Chips and coolant must be kept off the drive and wiring on a gantry loader's carriage plate. Take the arm's centreline as x = 0, the beam's centre as y = 0 and the plate's top as z = 0. The plate is 19 mm thick; its edge at x = -205 runs from y = -105 to 245 and has M4 threads at y = -75, 65 and 225, z = -9.5. The arm's flank is at x = -40 and ends at y = 166 by the plate and at y = 139 at z = 103; leads from a pump on the arm's far side come in behind it. An 80 mm square drive stands at (-90, -9.5) and rises far above the wiring, with its leads on the -y side. The wiring reaches z = 89 at its clamps, and leads leave toward -y into a duct, which begins at y = -110, spans x = -182 to -41 and reaches up to z = 98. Electricians must get in without unplugging the motor. Sixty a year.

To come off with the motor still plugged in, the cover has to slide away sideways. So it is open toward the arm, and the roof's notch for the drive runs out to that open edge. The notch leaves 5 mm beside the drive and 30 mm in front, where the leads rise.

It is 2 mm DC01 sheet, laser cut, folded down from the roof and powder coated. The roof's top is at z = 103, clear of the wiring. The outer wall laps 17 mm down over the plate's edge, takes the three M4 screws there and sheds drips outside the joint. The rear leans in by 16 degrees and ends above the plate, by 1 mm at its outer edge and 0.4 mm at its inner one.

At the front there is only a 24 mm return, which stiffens the wall's edge and leaves the way free for the leads.

The cover alone doesn't keep chips and coolant out, and five openings are closed as follows. Round the drive the notch is open by 5 mm at the side, 30 mm in front and 10 mm toward the arm. A 3 mm rubber sheet of 108 x 146 mm, glued under the roof and cut out for the drive as far as the open edge, closes the first two. In front of the drive it is slit every 10 mm into fingers, which part round the leads as the cover slides; one long slit would leave a narrow tongue beside the drive, which sags. A foam strip on the arm's flank, 15 mm thick and 80 mm long, is squeezed to 10 mm and closes the last. Elsewhere the roof's edge stands 2 mm off the arm, and coolant that runs down the flank would drip in; 4 mm foam on the flank before and behind the first strip, from y = -120 to 139, which the roof's edge squeezes to 2 mm, closes that. Both foams are asked of the arm's designer. Folding leaves the corner between the outer wall and the rear open by 2 mm, so it is welded shut before the coat. A roof that ended with the outer wall's bend, at y = -104, would stop 6 mm short of the duct; this one runs on by 16 mm, to y = -120, and laps the duct by 10 mm, 3 mm above it. Behind the arm the open side leaves a hole about 70 mm wide and 101 mm high. A flap on the cover would catch the wiring as it slides off, so an upright of 2 mm sheet, screwed to the plate there, is asked of the plate's designer. It is about 76 mm wide and 105 mm high, leans like the arm's end, stands flush with the flank and has a lined notch for the pump's leads. The 4 mm foam runs on along its top and rear edges, where the cover's edge squeezes it too.

Above the roof the cover leaves the drive bare up to z = 265, with only the motor's own IP65 sealing, so there it doesn't keep chips and coolant off. A hood of 2 mm sheet, about 105 x 136 mm and 172 mm high, screwed to the arm's flank over the motor and its plugs, is asked of the arm's designer. It is open below and ends 5 mm above the roof, so that the cover still slides off under it. It also holds the motor's heat, so the motor's temperature in it must be measured at full duty. The model below is the folded sheet alone, without the weld and the rubber sheet. Until the rubber sheet, the foam, the upright and the hood are fitted, chips and coolant still get in.

The part in OpenSCAD (millimetres):

```openscad
// Carriage cover.
// Over the drive's foot and the wiring; open toward the arm. Here z = 0 is the
// cover's lower edge, 17 below the plate's top.

$fn = 96;
eps = 0.01;

CLEAR_M4 = 4.5;
SHEET = 2;
BEND_R = 2;
FOLD = SHEET + BEND_R;
BEAM_Z = 1750;
BLOCK_H = 40;
BEAM_H = 140;
BEAM_TOP_Z = BEAM_Z + BEAM_H;
X_SEAT_T = 10;
X_RAIL_Z = BEAM_TOP_Z + X_SEAT_T;
PLATE_T = 19;
PLATE_Z = X_RAIL_Z + BLOCK_H;
PLATE_X = -205;
PLATE_Y = 105;
TAIL_Y = 245;
COVER_Z = PLATE_Z + 2;
COVER_TOP_Z = 2062;
COVER_LEAN = 16;
COVER_RETURN = 24;
COVER_SCREWS = [-75, 65, 225];
COVER_NOTCH = [-135, -80, 36];
NOTCH_R = 6;
DUCT_Y = -110;
DUCT_LAP = 10;  // the roof runs on over the duct that takes the leads
ARM_W = 80;
ARM_FOOT_Z = PLATE_Z + PLATE_T;

x0 = PLATE_X - SHEET;
x1 = -ARM_W / 2 - 2;
y0 = -PLATE_Y - SHEET - 1;
high = COVER_TOP_Z - COVER_Z;
foot = ARM_FOOT_Z + 1 - COVER_Z;
lean = tan(COVER_LEAN);
ridge = TAIL_Y + SHEET - high * lean;
flat = ridge - FOLD * tan((90 - COVER_LEAN) / 2);

function left_of(v) = [-v.y, v.x] / norm(v);

function arc(centre, r, from, to) =
    let (steps = ceil($fn * abs(to - from) / 360))
    [for (k = [0 : steps])
        let (a = from + (to - from) * k / steps)
        centre + r * [cos(a), sin(a)]];

// Profile of a sheet with one bend, whose outside follows a, corner, b counter-clockwise.
module folded(a, corner, b, t = SHEET, r = BEND_R) {
    m = left_of(corner - a);
    n = left_of(b - corner);
    centre = corner + (m + n) * ((t + r) / (1 + m * n));
    from = atan2(-m.y, -m.x);
    to = from + acos(m * n);
    polygon(concat(
        [a], arc(centre, r + t, from, to), [b],
        [b + t * n], arc(centre, r, to, from), [a + t * m]
    ));
}

module roof_and_side() {
    translate([0, flat, 0])
        rotate([90, 0, 0])
            linear_extrude(flat - y0 - FOLD)
                folded([x1, high], [x0, high], [x0, 0]);
}

module roof_and_rear() {
    translate([x0 + FOLD, 0, 0])
        rotate([90, 0, 90])
            linear_extrude(x1 - x0 - FOLD)
                folded([ridge + (high - foot) * lean, foot], [ridge, high], [DUCT_Y - DUCT_LAP, high]);
}

module side_and_return() {
    linear_extrude(high - FOLD)
        folded([x0, 0], [x0, y0], [x0 + COVER_RETURN, y0]);
}

// its corner with the rear is welded shut
module rear_gusset() {
    translate([x0, 0, 0])
        rotate([90, 0, 90])
            linear_extrude(SHEET)
                polygon([
                    [flat - 1, 0],
                    [flat + (high - FOLD) * lean, 0],
                    [flat, high - FOLD],
                    [flat - 1, high - FOLD]
                ]);
}

// a slit rubber sheet, glued under the roof, closes it round the drive
module notch() {
    left = COVER_NOTCH[0];
    front = COVER_NOTCH[1];
    rear = COVER_NOTCH[2];
    translate([0, 0, high - SHEET - eps])
        linear_extrude(SHEET + 2 * eps)
            hull() {
                for (y = [front + NOTCH_R, rear - NOTCH_R])
                    translate([left + NOTCH_R, y])
                        circle(NOTCH_R);
                translate([left + NOTCH_R, front])
                    square([x1 + eps - left - NOTCH_R, rear - front]);
            }
}

module screw_holes() {
    for (y = COVER_SCREWS)
        translate([x0 - eps, y, PLATE_Z + PLATE_T / 2 - COVER_Z])
            rotate([0, 90, 0])
                cylinder(d = CLEAR_M4, h = SHEET + 2 * eps);
}

module carriage_cover() {
    difference() {
        union() {
            roof_and_side();
            roof_and_rear();
            side_and_return();
            rear_gusset();
        }
        notch();
        screw_holes();
    }
}

carriage_cover();
```
